Heavy power supplies in a coater's 19-inch rack must not hang from their front plates. This part supports one side of such a unit from below.
- Datum: the frame's front face and the inner sides of its posts, which are 486 mm apart.
- On each side stand two 40 mm square steel posts, from 0 to 40 mm and from 610 to 650 mm behind the front face. A rack rail covers the front post's side as far back as 22 mm.
- The cases are 430 mm wide, centred between the posts, and up to 450 mm deep. They slide in from the front.
- The heaviest weighs 13 kg, shared by two of these parts.
- Under each case lies an empty rack unit, 44 mm high.
- The same part should fit left and right.
- 120 a year are needed.

Each case stands 28 mm away from the posts, so its support must reach inward as well as span from post to post. A plain steel angle does both. It is S235, 40 x 20 x 3 mm, sawn to 600 mm and welded to the posts at its ends.

- The 40 mm leg lies flat. It bridges the 28 mm gap and reaches 12 mm under the case.
- The 20 mm leg hangs down along the posts, in the empty unit below. It stiffens the span and gives the weld its length.
- The angle starts 27 mm behind the front face, 5 mm clear of the rack rail. It laps 13 mm of the front post and 17 mm of the rear one.
- Half of 13 kg is 64 N. Taken at the middle of the 570 mm free span, with a section modulus of 315 mm³, that gives 64 x 570 / 4 / 315 = 29 MPa.

It has no holes and both ends are alike, so one piece serves either side.

The part in CadQuery (millimetres):

```python
"""Runner, drawn upside down: in the rack its 20 mm leg hangs down. y = 0 is the middle of its length, 327 mm behind the frame's front face."""

import cadquery as cq

ANGLE = 20
ANGLE_T = 3
RUNNER_W = 40
RUNNER_L = 600


def angle_bar(wide, high, length):
    """Its corner lies on the y axis."""
    return (
        cq.Workplane("XZ")
        .polyline([(0, 0), (wide, 0), (wide, ANGLE_T), (ANGLE_T, ANGLE_T), (ANGLE_T, high), (0, high)])
        .close()
        .extrude(length / 2, both=True)
    )


result = angle_bar(RUNNER_W, ANGLE, RUNNER_L)
```
